- Forms the top, both ends and the mounting feet of a diesel tank; separate side walls and a floor close it.
- The tank should hold about 35 L.
- Datum: deck surface, tank centre. The deck has four M10 threads at ±277 mm lengthways and ±72.5 mm across.
- Room across: a girder face at 122 mm on one side, a rim at 140 mm on the other. Height to the lid above: 640 mm, including filler neck and cap (62 mm).
- A filler neck with a 38 mm bore stands at the centre of the top.
- A socket for a pickup with a 12 mm pipe stands 150 mm from it, lengthways.
- The machine shakes and drives over rough floors.
- Quantity: 20 a year.

A tank leaks at its seams, so I want few of them. One strip of 4 mm S235, laser-cut and bent four times at 5 mm inside radius, makes foot, end, top, end and foot. Only the side walls, the floor, the filler neck and the sockets for pickup and fuel return are left to weld.

The tank is 500 long, 225 wide and 420 high. Inside the walls and over the floor that leaves about 0.49 x 0.21 x 0.40 m, or 41 L, so 35 L fit with air above. Its 225 mm stay 10 mm clear of the girder.

The feet turn outward by 45 mm. Their 11 mm holes lie outside the tank, where a spanner reaches them and no bolt pierces the fuel space. The top has a 38 mm hole for the neck and an 18 mm hole that passes the pickup pipe. A diesel engine also sends surplus fuel back from its injection, and with the pickup's hole alone that fuel would have no way into the tank. So a second 18 mm hole lies 150 mm from the neck on the other side, for a socket like the pickup's. That takes one more weld socket, and I ask the designer of the fuel lines for a return hose from the engine to it. All holes are cut in the flat.

The part in build123d (millimetres):

```python
"""Fuel tank hood."""

from functools import cache
from build123d import *

TANK_T = 4
TANK_FOOT = 45
NECK_D = 48
FUEL_TANK = (500, 225, 420)
TANK_PORT_X = 150
PORT_D = 18
METRIC = {3: (0.5, 3.4), 4: (0.7, 4.5), 5: (0.8, 5.5), 6: (1, 6.6), 8: (1.25, 9), 10: (1.5, 11), 12: (1.75, 13.5), 16: (2, 17.5), 20: (2.5, 22)}
SIDES = (-1, 1)  # each way from the tank's centre
UNDER_Z = (Align.CENTER, Align.CENTER, Align.MAX)


def outline(*corners, mode=Mode.ADD):
    """A polygon in the current sketch. A corner's third value rounds it or, if negative, chamfers it."""
    with BuildSketch() as figure:
        Polygon(*[c[:2] for c in corners], align=None)
        for x, y, size in (c for c in corners if len(c) == 3):
            corner = figure.vertices().sort_by_distance((x, y, 0))[0]
            fillet(corner, size) if size > 0 else chamfer(corner, -size)
    add(figure.sketch, mode=mode)


def offset_corners(t, corners):
    """The other face of a bent sheet: t to the left of the corners."""
    points = [Vector(*c[:2]) for c in corners]
    lefts = [Vector(0, 0, 1).cross(b - a).normalized() for a, b in zip(points, points[1:])]
    pairs = zip([lefts[0], *lefts], [*lefts, lefts[-1]])
    return [(*tuple(p + (a + b) * t / (1 + a.dot(b)))[:2], a.cross(b).Z > 0) for p, (a, b) in zip(points, pairs)]


def bent(t, *corners):
    """The section of a bent sheet, which lies to the left of its corners; their third value is the inside radius."""
    other = offset_corners(t, corners)
    near = [(*c[:2], c[2] + t * o[2]) if len(c) == 3 else c for c, o in zip(corners, other)]
    far = [(*o[:2], c[2] + t * (not o[2])) if len(c) == 3 else o[:2] for c, o in zip(corners, other)]
    outline(*near, *far[::-1])


def clear(d):
    return METRIC[d][1]


def bored(d, depth, *places):
    """Plain holes along -z of each place."""
    with Locations(*places):
        Cylinder(d / 2, depth, align=UNDER_Z, mode=Mode.SUBTRACT)


def tank_feet(size):
    return [(x * (size[0] / 2 + TANK_FOOT - 18), y * (size[1] / 2 - 40)) for x in SIDES for y in SIDES]


def tank_hood(size, *ports):
    """Top, ends and feet of a tank; ports: further holes, each a diameter and a place."""
    end, top = size[0] / 2, size[2]
    with BuildPart() as part:
        with BuildSketch(Plane.XZ):
            bent(TANK_T, (-end - TANK_FOOT, 0), (TANK_T - end, 0, 5), (TANK_T - end, top - TANK_T, 5), (end - TANK_T, top - TANK_T, 5), (end - TANK_T, 0, 5), (end + TANK_FOOT, 0))
        extrude(amount=size[1] / 2, both=True)
        bored(NECK_D - 10, TANK_T, Pos(0, 0, top))
        for d, place in ((PORT_D, Pos(TANK_PORT_X, 0, top)), *ports):
            bored(d, TANK_T, place)
        bored(clear(10), TANK_T, *(Pos(x, y, TANK_T) for x, y in tank_feet(size)))
    return part.part


@cache
def make_fuel_tank_hood():
    """Its second port takes back the surplus fuel of the engine's injection."""
    return tank_hood(FUEL_TANK, (PORT_D, Pos(-TANK_PORT_X, 0, FUEL_TANK[2])))


result = make_fuel_tank_hood()
```
